A fixed aluminium neck, 34 mm across, rises through a 40 mm hole in a 1.5 mm stainless deck. Close the gap so that spilled water, culture or disinfectant cannot run in.

Heights are from the deck's top face. The neck ends at +3 mm, with a 0.8 mm chamfer. A turntable skirt, 112 mm across inside, turns round it with its lower edge at +1.5 mm; above the gap, the underside of a hub 59 mm across turns at +4 mm. Nothing touches the neck below the deck for 30 mm.

The seal must stay in the deck, because the housing is lifted off and lowered over the neck in service. The housing can arrive up to 2 mm off centre and should be centred by the seal. Neither deck nor neck moves in use. Annual quantity 300; alcohol is used to wipe the deck.

The seal has to grip the deck and slide on the neck, so it is a ring with a groove for the sheet's edge. Silicone bears alcohol and disinfectant and recovers well. Compression moulding needs only a small tool.

- The wall at the groove is 3.75 mm thick when free and sits in a 3 mm gap: 20% squeeze all round, which seals and centres.
- Above, a thin lip reaches to 24 mm radius, 4 mm past the hole. It is moulded 0.4 mm low, so it presses on the deck.
- Below, a bead reaches 1.3 mm under the sheet and buttons the ring in. It is small enough to be pushed through the hole.
- The bore opens to 36 mm at the lower end, which leads it onto the neck; the fitter guides the rest of a 2 mm offset by hand.
- The body ends at +2 mm, 2 mm under the turning hub.

The part in OpenSCAD (millimetres):

```openscad
// Table seal.

$fn = 96;

SHEET = 1.5;
TABLE_BEARING = [10, 26, 8];
NECK_WALL = 4;

// between neck and deck, and what the seal has over that on each side: it is squeezed by 20%
SEAL_GAP = 3;
SEAL_GRIP = 0.5;
SEAL_SWELL = 0.25;

// over the deck; its lip's reach and preload; reach and height of the bead under the deck
SEAL_T = 2;
SEAL_LIP = 7;
SEAL_PRESS = 0.4;
SEAL_BEAD = [4.3, 2];

function xy(p) = [p[0], p[1]];
function unit(v) = v / norm(v);

// Points of an arc of radius r that rounds corner p between its neighbours a and b.
function arc(a, p, b, r, steps = 12) =
    let (
        u = unit(a - p),
        v = unit(b - p),
        half = acos(u * v) / 2,
        centre = p + unit(u + v) * r / sin(half),
        start = p + u * r / tan(half) - centre,
        from = atan2(start[1], start[0]),
        turn = sign(u[1] * v[0] - u[0] * v[1]) * (180 - 2 * half)
    )
    [for (k = [0:steps]) centre + r * [cos(from + turn * k / steps), sin(from + turn * k / steps)]];

// A polygon through [a, b] corners; a third number rounds that corner.
module outline(points) {
    n = len(points);
    polygon([
        for (i = [0:n - 1])
            let (p = points[i])
            each len(p) > 2
                ? arc(xy(points[(i + n - 1) % n]), xy(p), xy(points[(i + 1) % n]), p[2])
                : [p]
    ]);
}

function neck_d(bearing) = bearing[1] + 2 * NECK_WALL;

bearing = TABLE_BEARING;

bore = -SEAL_GRIP;
waist = SEAL_GAP + SEAL_SWELL;
bead = SEAL_BEAD[0];
drop = SEAL_BEAD[1];
foot = -SHEET - drop;

section = [
    [bore, SEAL_T, 0.5],
    [waist, SEAL_T, 2],
    [SEAL_LIP, 0],
    [SEAL_LIP, -SEAL_PRESS],
    [SEAL_LIP - 0.5, -SEAL_PRESS],
    [bead, 0],
    [waist, 0],
    [waist, -SHEET],
    [bead, -SHEET],
    [bead, -SHEET - 0.5],
    [SEAL_GAP - 0.3, foot],
    [1, foot],
    [bore, -SHEET, 1]
];

module seal() {
    rotate_extrude()
        translate([neck_d(bearing) / 2, 0])
            outline(section);
}

seal();
```
